On a desktop force-feedback arm, a motor drives a turning drum by rope. This part closes the top of the bearing post and holds that motor. Datum: the drum's axis at the post's top face, x forward, z up.

- Post: 38 × 30 mm, bore 24.02 mm. The bearing lies 2.3 mm down; only its outer ring is fixed. M3 threads at (±14.5, ±10.5); a 3 mm dowel at (−15.5, 0) stands 5 mm up.
- A turning collar, 15.5 mm across, passes through; from z = 9.5 it is 22 mm across.
- Motor: upright at x = −91.7, body 25 mm, front face at z = 5.5, shaft up. Pilot 10 mm, six M2 threads on a 17 mm circle.
- A 5 mm stop pin at x = −62 takes 200 N sideways at z = 16.5.
- The drum's underside sweeps at z = 13.
- Indoor use; 400 a year.

The distance from drum axis to motor must be right without adjustment, so one piece of 6061 both centres on the post and holds the motor. Spigot, dowel hole and motor seat are milled in one set-up, then the piece is black anodised.

The plate is 8.5 mm thick and leaves 4.5 mm under the drum. A 23.95 mm spigot, 2 mm deep, centres it in the post and stays 0.3 mm off the bearing. The 17 mm bore clears the collar. The M3 heads sink 3.5 mm into counterbores.

The arm is 16 mm wide. The stop's blow bends it at the post's edge by 200 × 43 = 8,600 N mm, or 24 MPa on 363 mm³. The pin is pressed through the full thickness.

The motor sits in a 25.2 mm cup from below, against a 3 mm web with six 2.4 mm holes. The ring round it is 29 mm across, which leaves a wall of 1.9 mm.

The part in build123d (millimetres):

```python
"""Motor arm. Caps the post, and reaches back to carry the yaw motor."""

import math
from collections import namedtuple
from build123d import *

MOTOR_D = 25
MOTOR_PILOT = 10
MOTOR_PCD, MOTOR_HOLES = 17, range(0, 360, 60)
RING_D, RING_WEB, RING_PLAY = 29, 3, 0.2
CAPSTAN_GAP = 0.7
YAW_CAPSTAN_D = 13
Bearing = namedtuple("Bearing", "bore d w flange lip")
YAW_BEARING = Bearing(12, 24, 6, 0, 0)
LEAD = 0.3
PIN_HOLE = 3.02
STOP_PRESS = 4.97
POST = (38, 30)
POST_SCREWS = [(x, y) for x in (-14.5, 14.5) for y in (-10.5, 10.5)]
POST_DOWELS = [(x, 0) for x in (-15.5, 15.5)]  # only the first has a dowel at the post's top, and it sets this arm
POST_THROAT = 21
CAP_SPIGOT = 2
CAP_BORE = 17
CAP_T, MOTOR_ARM_W, CAP_SINK, CAP_SINK_D = 8.5, 16, 3.5, 6
CAP_SPIGOT_D = YAW_BEARING.d - 0.05
MOTOR_CUP = MOTOR_D + RING_PLAY
YAW_STOP_R = 62
YAW_DRUM_R = 84.5
YAW_CENTRES = YAW_DRUM_R + CAPSTAN_GAP + YAW_CAPSTAN_D / 2
DOWEL_HOLE_DEPTH = 5.5
CLEARANCE = {2: 2.4, 2.5: 2.9, 3: 3.4, 4: 4.5, 5: 5.5}
UP = (0, 0, 1)
DOWN = (0, 0, -1)
AHEAD = (1, 0, 0)
ON_END = (Align.CENTER, Align.CENTER, Align.MIN)


def polar(r, angle):
    return r * math.cos(math.radians(angle)), r * math.sin(math.radians(angle))


def peg(at, way, d, length, mode=Mode.ADD):
    with Locations(Plane(at, z_dir=way)):
        Cylinder(d / 2, length, align=ON_END, mode=mode)


def lead_in(at, way, d, size=LEAD):
    with Locations(Plane(at, z_dir=way)):
        Cone(d / 2 + size, d / 2 - 0.1, size + 0.1, align=ON_END, mode=Mode.SUBTRACT)


def bore(at, way, d, depth, lead=0, both=False):
    """A hole from a face inward, with a lead-in at its mouth, or at both mouths."""
    peg(at, way, d, depth, Mode.SUBTRACT)
    if lead:
        lead_in(at, way, d, lead)
    if both:
        lead_in(Vector(at) + Vector(way) * depth, -Vector(way), d, lead)


def motor_screws(face, angles=MOTOR_HOLES):
    return [face.from_local_coords(polar(MOTOR_PCD / 2, a)) for a in angles]


def motor_seat(face, depth):
    """The cup, pilot bore and screw holes for a motor whose front lies on that plane."""
    bore(face.origin - face.z_dir * depth, face.z_dir, MOTOR_CUP, depth, LEAD)
    bore(face.origin, face.z_dir, MOTOR_PILOT, RING_WEB)
    for at in motor_screws(face):
        bore(at, face.z_dir, CLEARANCE[2], RING_WEB)


YAW_SEAT = Plane((-YAW_CENTRES, 0, CAP_T - RING_WEB), AHEAD, UP)

with BuildPart() as arm:
    with BuildSketch() as plan:
        Rectangle(*POST)
        Rectangle(YAW_CENTRES, MOTOR_ARM_W, align=(Align.MAX, Align.CENTER))
        with Locations((-YAW_CENTRES, 0)):
            Circle(RING_D / 2)
        fillet(plan.vertices().filter_by(lambda v: abs(abs(v.Y) - MOTOR_ARM_W / 2) < 0.01), 5)
        chamfer(plan.vertices().filter_by(lambda v: abs(abs(v.Y) - POST[1] / 2) < 0.01), 0.5)
    extrude(amount=CAP_T)
    peg((0, 0, 0), DOWN, CAP_SPIGOT_D, CAP_SPIGOT)
    chamfer(arm.edges().group_by(Axis.Z)[0], LEAD)
    bore((0, 0, -CAP_SPIGOT), UP, POST_THROAT, CAP_SPIGOT)  # the spigot only centres the arm, and stands clear of the bearing
    bore((0, 0, CAP_T), DOWN, CAP_BORE, CAP_T, LEAD)
    with Locations(*[(x, y, CAP_T) for x, y in POST_SCREWS]):
        CounterBoreHole(CLEARANCE[3] / 2, CAP_SINK_D / 2, CAP_SINK)
    bore((*POST_DOWELS[0], 0), UP, PIN_HOLE, DOWEL_HOLE_DEPTH)
    bore((-YAW_STOP_R, 0, CAP_T), DOWN, STOP_PRESS, CAP_T, LEAD)
    motor_seat(YAW_SEAT, CAP_T - RING_WEB)

result = arm.part
```
